- Stands under each front leg of a drone launcher, keeps the leg from sinking into soil, and lets a peg pin it down.
- Datum: the point where the leg's axis meets level ground; x points outward, the way the leg slopes as it goes down.
- The leg is a 20 mm tube, leaning 21.8 degrees from upright. It ends 11 mm short of the ground, measured along its axis, and stays in the shoe for good.
- An 8 mm steel peg is driven in upright, by hammer, beside the leg.
- It carries about 50 N of weight, and up to 100 N sideways when someone stumbles against the leg.
- Wet soil, stones, sun.
- 400 a year.

The socket leans while the sole lies flat and the peg stands upright. Machining that takes an angled setup, and at 400 a year a mould isn't worth it. Printed in nylon powder, the angle is free, and nylon is tough enough for stones and a missed hammer blow.

The sole is 68 x 32 mm with round ends and 6 mm thick. It spreads the leg's 50 N over some 1,900 mm², so it presses the soil with less than 0.03 MPa. The peg's 8.5 mm hole lies 32 mm out from the leg's axis, on the side away from the leaning tube, so a hammer has room above it.

The socket holds 31 mm of the tube. Powder printing holds about ±0.3 mm, so a bore of 20.2 mm, with 0.1 mm all round for glue, may come out at 19.9 mm and refuse the tube. The bore is therefore 20.6 mm, which leaves 0.15 to 0.45 mm all round for a gap-filling epoxy, and a wall of 2.7 mm. A flare at the mouth lets the tube in and takes the surplus glue. A low round pad joins the socket's foot to the sole on the side to which the tube leans; on the peg's side the foot hangs clear of the sole, by up to 4.4 mm. The joined part is some 25 mm wide and 17 mm long. Even 100 N at the socket's mouth, 33 mm above it, bends it with only about 5 MPa, and printed nylon bears over 40 MPa.

The part in OpenSCAD (millimetres):

```openscad
// Leg shoe.

$fn = 96;

SHOE_GAP = 0.3;  // epoxy all round the leg; a printed bore may come out 0.3 narrower
PITCH = 16;
LEG_D = 20;
LEG_SPLAY = 15;
SHOE_W = 32;
SHOE_T = 6;
SHOE_SOCKET = [11, 42];  // floor and mouth of the socket, along the leg
PEG_X = 32;
PEG_HOLE = 8.5;  // an upright peg goes through each shoe
LEG_RISE = cos(PITCH) * cos(LEG_SPLAY);  // the cosine of a leg's lean
eps = 0.01;

module plate() {
    linear_extrude(SHOE_T)
        hull()
            for (x = [-4, PEG_X])
                translate([x, 0]) circle(d = SHOE_W);
}

// Bore for the leg, with a 45 degree countersink at its mouth
module leg_bore() {
    r = LEG_D / 2 + SHOE_GAP;
    sink_r = LEG_D / 2 + 1;
    top = SHOE_SOCKET[1];
    rotate_extrude()
        polygon([
            [0, SHOE_SOCKET[0]],
            [r, SHOE_SOCKET[0]],
            [r, top - (sink_r - r)],
            [sink_r + eps, top + eps],
            [0, top + eps]
        ]);
}

module shoe() {
    difference() {
        union() {
            difference() {
                union() {
                    plate();
                    rotate([0, -acos(LEG_RISE), 0])
                        translate([0, 0, SHOE_T])
                            cylinder(h = SHOE_SOCKET[1] - SHOE_T, r = LEG_D / 2 + 3);
                }
                rotate([0, -acos(LEG_RISE), 0]) leg_bore();
            }
            // Solid footing under the socket, also across the low edge of the bore
            translate([-4, 0, 0])
                cylinder(h = SHOE_T + 0.5, r = LEG_D / 2 + 3);
        }
        translate([PEG_X, 0, -eps])
            cylinder(h = SHOE_T + 2 * eps, d = PEG_HOLE);
    }
}

shoe();
```
